- Centre of a 180 mm drive wheel for a warehouse vehicle; joins a replaceable tyre to the drive's flange.
- Datum: the flange face. Distances run outboard.
- Flange: 80 mm across, six M6 on 65 mm, pilot 40 mm by 5 long. A 38 mm nose continues to 11 mm.
- Tyre: steel band, bore 130 H7, outside 136 mm, 50 mm wide, from the datum outwards. It is pressed on.
- Loads: 3,000 N radial at 25 mm, 500 N sideways at the tread, 51 N m running and 155 N m peak.
- Nothing may stand more than 60 mm outboard.
- Wet floors. 500 a year.

A press fit has to carry the drive torque, so the tyre seat is turned to 130.18 mm, 0.18 mm over the band's nominal bore. A short taper starts the band, and a 136 mm lip, 2 mm wide, stops it at the outboard end.

Ductile iron takes the shocks of floor joints and casts readily into a dish. The sand casting has 2° of draft inside. Its bore and tyre seat are turned in one chucking, so that the tread runs true.

The web is 8 mm thick. It thickens to a 12 mm hub, 82 mm across, which lies against the flange and takes the six screw heads. The hub's 40 mm bore centres on the pilot and clears the nose. The rim is about 5 mm thick beside the lip and grows towards the web, where the bending is greatest.

Paint covers the core against rust, except on the bore, the flange face, the tyre seat and the hub's face under the screw heads. These are masked, because paint there would spoil the fits and creep under the screws' tension.

The part in OpenSCAD (millimetres):

```openscad
// Wheel core. It stands along the axle, z outboard; the flange face, the brief's datum, is at z = 85.

$fn = 192;

WHEEL_W = 50;
TYRE_PRESS = 0.18;  // interference of the tyre's band
EDGE = 0.3;
LEAD = 0.6;
CLEAR = 6.6;
FLANGE_FACE = 85;
PILOT_D = 40;
WHEEL_PCD = 65;
WHEEL_SCREWS = 6;
BAND_D = 136;
BAND_BORE = 130;
CORE_LIP = 2;  // the tyre stops on the lip
CORE_RIM = 5;
CORE_WEB = 8;
CORE_HUB_D = 82;
CORE_HUB_T = 12;
CORE_DRAFT = 2;
CORE_FILLET = 4;
WHEEL_END = FLANGE_FACE + WHEEL_W;
CORE_D = BAND_BORE + TYRE_PRESS;
CORE_END = WHEEL_END + CORE_LIP;
eps = 0.01;

// Points of an arc about c, from angle a to angle b.
function arc(c, r, a, b, steps = 24) =
    [for (i = [0:steps]) let (t = a + (b - a) * i / steps) c + r * [cos(t), sin(t)]];

// The places of the holes on a pitch circle.
module circle_of(pcd, count, first = 0) {
    for (k = [0:count - 1])
        rotate([0, 0, first + 360 * k / count])
            translate([pcd / 2, 0, 0])
                children();
}

// The closed half section (radius, z) of the core.
module core_section() {
    hub = FLANGE_FACE + CORE_HUB_T;
    web = FLANGE_FACE + CORE_WEB;
    bore = PILOT_D / 2;
    mouth = BAND_BORE / 2 - CORE_RIM;
    wall_foot = mouth - (CORE_END - web) * tan(CORE_DRAFT);
    hub_foot = CORE_HUB_D / 2 + CORE_HUB_T - CORE_WEB;  // the hub's flank is at 45 degrees
    wall_arc = [wall_foot - CORE_FILLET * tan((90 - CORE_DRAFT) / 2), web + CORE_FILLET];
    hub_arc = [hub_foot + CORE_FILLET * tan(45 / 2), web + CORE_FILLET];

    polygon(concat(
        [
            [bore + LEAD, FLANGE_FACE],
            [CORE_D / 2 - 0.5, FLANGE_FACE],
            [CORE_D / 2, FLANGE_FACE + 2],
            [CORE_D / 2, WHEEL_END],
            [BAND_D / 2, WHEEL_END],
            [BAND_D / 2, CORE_END - EDGE],
            [BAND_D / 2 - EDGE, CORE_END],
            [mouth, CORE_END]
        ],
        arc(wall_arc, CORE_FILLET, 360 - CORE_DRAFT, 270),
        arc(hub_arc, CORE_FILLET, 270, 225),
        [
            [CORE_HUB_D / 2, hub],
            [bore + LEAD, hub],
            [bore, hub - LEAD],
            [bore, FLANGE_FACE + LEAD]
        ]
    ));
}

difference() {
    rotate_extrude() core_section();
    circle_of(WHEEL_PCD, WHEEL_SCREWS, 90)
        translate([0, 0, FLANGE_FACE - eps])
            cylinder(d = CLEAR, h = CORE_HUB_T + 2 * eps);
}
```
